This is the fixed half of a hand-locked arm joint on a drone. The datum is its mouth, where the arm's octagonal flange seats, 39 mm across its main flats and 43.8 mm across its corner flats.

- Behind: an octagonal tube, inside 31 mm across its main flats and 35.6 mm across its corner flats, begins 37 mm back and carries your part.
- The arm's nose: 31.94 mm diameter to 10 mm depth, tapering to 30.94 at 27, then 26.94 mm from 29 to 48, tip at 52.
- Lock bolt: vertical, 18 mm deep; 7.94 mm diameter from 15 mm above the axis upward, 5.94 from 11 mm above it downward.
- Key: a 4 x 8 mm dowel, 6 mm deep, at 135° (up and left, looking into the mouth), its inner end 13.9 mm from the axis.
- Electrical connector: a 26 mm shoulder seats 72.5 mm deep, with a 21.9 mm stem behind and a 3.9 mm tab on top.

The arm brings 205 N m. Outdoors, often separated; 120 a year.

Two short lands take the moment. They lie about 38 mm apart, so 205 N m becomes 5.4 kN on each, roughly 25 MPa on the 27 mm land. I mill and bore the socket from 7075-T6, since the bores must stay round and aligned through many couplings.

The bore is 32 mm at the front and 27 mm behind. The step is necessary: the spigot is only 30.7 mm across flats inside the tube, and the smaller bore leaves it a 1.85 mm wall. A taper at the mouth and another before the rear land guide the nose in. The spigot is 40 mm long with 0.15 mm for glue.

The lock hole is 8 mm above the axis and 6 mm below, with a countersunk entry for the bolt. The key hole is 3.98 mm for a press fit. At 72.5 mm the bore narrows to 22 mm and forms the connector's shoulder; a 4 mm notch clocks its tab.

The part in build123d (millimetres):

```python
"""Arm socket CW."""

import math
from build123d import *

TUBE_BOND = 0.15
TUBE, TUBE_BEVEL, TUBE_R = 35, 7, 3
TUBE_WALL = 2
ROOT_TO = 265
BOOM_FROM = 305
COLLAR, COLLAR_BEVEL, FLANGE_T = 39, 8, 3
JOINT_X = BOOM_FROM - FLANGE_T
SOCKET_L = JOINT_X - ROOT_TO
SPIGOT_L = 40
COLLAR_DIAGONAL = (COLLAR - COLLAR_BEVEL) / math.sqrt(2)
NOSE_D = 32
TIP_D = 27
NOSE_L = 52
WAY_D = 22
NOSE_STEP = 29
TIP_LAND = 40
NOSE_TAPER = 0.5
MOUTH = 1.5
STEP_H = (NOSE_D - TIP_D) / 2 - NOSE_TAPER
KEY_ANGLES, KEY_D, KEY_L, KEY_DEPTH, KEY_PRESS = (45, 135), 4, 8, 6, 0.02
SHELL_T = 4
SHROUD_L = 12
NOTCH_W = 4
SEAT_L = NOSE_L + 2 * SHELL_T + SHROUD_L + 0.5
LOCK_X, LOCK_D = 284, 6
LOCK_TOP_D = 8
LOCK_LEAD_IN = 0.6


def octagon(w, h, bevel, wall=0):
    """Corners of a bevelled rectangle, or of the outline that lies wall inside it."""
    x, y, c = w / 2 - wall, h / 2 - wall, bevel - wall * (2 - math.sqrt(2))
    return [(x, c - y), (x, y - c), (x - c, y), (c - x, y), (-x, y - c), (-x, c - y), (c - x, -y), (x - c, -y)]


def polar(r, angle):
    return r * math.cos(math.radians(angle)), r * math.sin(math.radians(angle))


def turned(points):
    """The half section of a round piece, from (radius, z)."""
    with BuildSketch(Plane.XZ, mode=Mode.PRIVATE) as half:
        Polygon(*points, align=None)
    return half.sketch


def seat_profile():
    """The socket's bore as (diameter, depth), from its mouth."""
    return [(NOSE_D + 2 * MOUTH, 0), (NOSE_D, MOUTH), (NOSE_D, NOSE_STEP), (TIP_D + 2 * NOSE_TAPER, NOSE_STEP + STEP_H),
            (TIP_D, TIP_LAND), (TIP_D, SEAT_L), (WAY_D, SEAT_L)]


def radial(angle, radius):
    """The plane that faces outward at that angle round the arm, with y along the arm."""
    return Plane((*polar(radius, angle), 0), (*polar(1, angle + 90), 0), (*polar(1, angle), 0))


key_angle = KEY_ANGLES[1]

bore = turned([(0, 0), *[(d / 2, -depth) for d, depth in seat_profile()], (0, -SEAT_L)])
with BuildPart() as socket:
    with BuildSketch() as collar:
        Polygon(*octagon(COLLAR, COLLAR, COLLAR_BEVEL), align=None)
        fillet(collar.vertices(), TUBE_R)
    extrude(amount=-SOCKET_L)
    with BuildSketch(Plane.XY.offset(-SOCKET_L)):
        Polygon(*octagon(TUBE, TUBE, TUBE_BEVEL, TUBE_WALL + TUBE_BOND), align=None)
    extrude(amount=-SPIGOT_L)
    revolve(bore, mode=Mode.SUBTRACT)
    Hole(WAY_D / 2)
    with Locations(radial(90, COLLAR / 2)), Locations((0, LOCK_X - JOINT_X)):
        CounterSinkHole(LOCK_TOP_D / 2, LOCK_TOP_D / 2 + LOCK_LEAD_IN, COLLAR / 2, 90)
        Hole(LOCK_D / 2)
    with Locations(radial(key_angle, COLLAR_DIAGONAL)), Locations((0, -KEY_DEPTH)):
        Hole((KEY_D - KEY_PRESS) / 2, KEY_L)
    with BuildSketch(radial(90, 0)):
        with Locations((0, -SOCKET_L - SPIGOT_L)):
            SlotCenterPoint((0, 0), (0, SOCKET_L + SPIGOT_L - SEAT_L), NOTCH_W)
    extrude(amount=COLLAR / 2, mode=Mode.SUBTRACT)

result = socket.part
```
